Please design one nut that serves at two places, on the facing ends of a motor shaft and a tool spindle. Each nut clamps a bearing and drives a loose sleeve between the shafts.

The datum is the bearing's face. Both shafts carry M8 x 1, right-hand, from 1.2 to 7 mm beyond it. One bearing has an inner ring of 10 mm bore and 13.8 mm outside, the other 8 and 12.5 mm. Only the inner ring may be touched. The two bearing faces are 15 mm apart, and the nuts must not meet.

The sleeve has a through hexagon 12 mm across flats, 13.9 mm over corners, and is 10.5 mm long. It must find both nuts blind, float a little endways, stay on, and allow 0.2 mm of offset between the shafts. Torque is up to 0.9 N m at stall, in the tightening sense, at up to 12,000 rpm. Tightening is by open spanner, 8 N m. We use 2,000 a year.

A 12 mm hub, 1 mm high, bears on either inner ring and holds the rest of the nut clear of the seals. Next comes a flange, 16 mm in diameter and 1 mm thick, which stops the sleeve from wandering off.

The hexagon is 11.8 mm across flats. That leaves 0.2 mm of play in the sleeve at each nut, enough together for the 0.2 mm of offset, and still fits a 12 mm spanner. It is 5 mm long. Its corners are turned to 13.4 mm with a 0.5 mm chamfer, so the sleeve slips on blind. At 7 mm overall the two nuts stay 1 mm apart.

The wall over the thread is 1.9 mm. Tightening at 8 N m pulls with about 8 / (0.2 x 0.008) = 5 kN, so I use alloy steel 42CrMo4, blackened. Thread and bearing face are turned in one chucking, so the nut seats square; the hexagon is milled.

CAD program (CadQuery, mm):

```python
"""Coupling nut."""

import math

import cadquery as cq

PLAY = 0.1
NUT_M = 8
NUT_L = 7
NUT_FLANGE = 2
NUT_D, NUT_HUB_D, HUB_L = 16, 12, 1  # the hub bears on the inner ring only
HEX_AF = 12
HEX_CORNERS = 13.4
NUT_AF = HEX_AF - 2 * PLAY


def spanner_hexagon(across, start, length):
    return (
        cq.Workplane("XY", origin=(0, 0, start))
        .polygon(6, across / math.cos(math.radians(30)))
        .extrude(length)
        .rotate((0, 0, 0), (0, 0, 1), 30)
    )


hub = cq.Workplane("XY").circle(NUT_HUB_D / 2).extrude(HUB_L)

flange = (
    cq.Workplane("XY", origin=(0, 0, HUB_L))
    .circle(NUT_D / 2)
    .extrude(NUT_FLANGE - HUB_L)
    .faces("<Z")
    .edges()
    .chamfer(0.3)
)

head = (
    cq.Workplane("XY", origin=(0, 0, NUT_FLANGE))
    .circle(HEX_CORNERS / 2)
    .extrude(NUT_L - NUT_FLANGE)
    .faces(">Z")
    .edges()
    .chamfer(0.5)
    .intersect(spanner_hexagon(NUT_AF, NUT_FLANGE, NUT_L))
)

nut = hub.union(flange).union(head).faces("<Z").workplane().hole(NUT_M)

result = nut
```
